- Holds a camera head steady above a patrol robot and hides its cables. 150 a year, outdoors.
- Datum: the mast's foot; heights run up, angles from straight ahead.
- Foot: stands 12 deep in an aluminium socket, joined all round.
- Top, at 487: the camera base slips over the last 12 mm. Three 3.5 mm screw points enter the mast at height 481, at 45, 165 and 285 degrees.
- Cables come down from the base through four holes whose mouths reach 71 mm across in all. A 32 mm connector hangs inside.
- A push button snaps into an 18 mm hole straight ahead, at 422.
- A cover and a trim ring are lowered over the mast from the top.
- Load: 120 N sideways, 619 above the foot.

The cable holes ask for more than 71 mm inside, so the mast is a stock tube of 80 x 3 with a 74 mm bore. Strength then comes free. At the socket's rim the push has a lever of 607 mm: 120 x 0.607 = 73 N m on a modulus of 13,470 mm3, or 5 MPa. Even the softened metal beside a weld in 6061 stands many times that. The tube's own bending moves the head only about a quarter of a millimetre, which is what the cameras care about.

Steel of the same size would weigh nearly three times as much, high up, where it helps the robot to tip.

The outside stays one plain diameter, so cover and trim ring slide down without a catch.

That leaves a saw cut at each end and four holes drilled in a jig: 18 mm for the button, and three of 3.6 for the screw points, 6 below the top.

The model, in build123d:

```python
"""Mast."""

import math
from typing import NamedTuple
from build123d import *

def polar(radius, degrees, z=0):
    return (radius * math.cos(math.radians(degrees)), radius * math.sin(math.radians(degrees)), z)


BACK = (-1, 0, 0)
WALL = 3  # the cover's, in formed ABS; the mast's own is MAST_WALL
HOOD_Z = 523
HOOD_UNDER = HOOD_Z - WALL
MAST_D, MAST_WALL, MAST_TOP = 80, 3, 995
SOCKET_DEPTH = 12
MAST_LOW = HOOD_UNDER - SOCKET_DEPTH
SET_ANGLES = (45, 165, 285)
DOG = (3.5, 2.5)
MAST_BUTTON_Z = 930
MAST_PORT = 18
RING_LOW = 983


def outline(*corners, on=Plane.XY):
    """A sketch through corners (u, v). A third number rounds that corner or, if negative, chamfers it."""
    points, runs = [Vector(c[0], c[1]) for c in corners], []
    for k, corner in enumerate(corners):
        here, size = points[k], corner[2] if len(corner) > 2 else 0
        a, b = (points[k - 1] - here).normalized(), (points[(k + 1) % len(points)] - here).normalized()
        half = math.acos(a.dot(b)) / 2
        back = size / math.tan(half) if size > 0 else -size
        middle = [here + (a + b).normalized() * (size / math.sin(half) - size)] if size > 0 else []
        runs.append([here + a * back, *middle, here + b * back] if size else [here])
    edges = []
    for run, after in zip(runs, runs[1:] + runs[:1]):
        if len(run) > 1:
            edges.append(Edge.make_three_point_arc(*run) if len(run) == 3 else Edge.make_line(*run))
        if (after[0] - run[-1]).length > 1e-6:
            edges.append(Edge.make_line(run[-1], after[0]))
    face = Face(Wire(edges))
    return on * (face if face.normal_at().Z > 0 else -face)


def section(*corners):
    """Half the section of a round piece, as (diameter, z)."""
    return outline(*[(c[0] / 2, *c[1:]) for c in corners], on=Plane.XZ)


def ring(bore, outside, low, high, edge=0):
    return section((bore, low, -edge if bore else 0), (outside, low, -edge), (outside, high, -edge), (bore, high, -edge if bore else 0))


def facing(at, way, x_dir=None):
    """The place at a point whose z points that way."""
    return Plane(at, x_dir=x_dir, z_dir=way).location


def minus(way):
    return tuple(-Vector(way))


PITCH = {2: 0.4, 3: 0.5, 4: 0.7, 5: 0.8, 6: 1, 8: 1.25, 12: 1.75}


class Bore(NamedTuple):
    """A drilled hole; depth is that of its full diameter."""
    at: tuple
    along: tuple
    d: float
    depth: float
    thread: float = 0
    sink: float = 0
    reamed: bool = False


def holes(bores):
    """Drills, taps and countersinks the piece that is being built."""
    for d, depth, thread, sink in sorted({(b.d, b.depth, b.thread, b.sink) for b in bores}):
        core = d - PITCH[d] if thread else d
        mouth = [(sink + 1, 0.5), (d, (d - sink) / 2)] if sink else [(d, 0.5)]
        step = [(d, -thread), (core, -thread)] if 0 < thread < depth - 0.01 else []
        shape = section((0, 0.5), *mouth, *step, (core if step else d, -depth), (0, -depth - 0.3 * core))
        with Locations(*[facing(b.at, minus(b.along)) for b in bores if (b.d, b.depth, b.thread, b.sink) == (d, depth, thread, sink)]):
            add(Solid.revolve(shape, 360, Axis.Z), mode=Mode.SUBTRACT)


RING_SET_Z = 6
MAST_HOLES = [Bore((MAST_D / 2, 0, MAST_BUTTON_Z - MAST_LOW), BACK, MAST_PORT, MAST_WALL + 3),
              *[Bore(polar(MAST_D / 2, a, RING_LOW + RING_SET_Z - MAST_LOW), polar(-1, a), DOG[0] + 0.1, MAST_WALL + 1) for a in SET_ANGLES]]

with BuildPart() as mast:
    revolve(ring(MAST_D - 2 * MAST_WALL, MAST_D, 0, MAST_TOP - MAST_LOW), Axis.Z)
    holes(MAST_HOLES)

result = mast.part
```
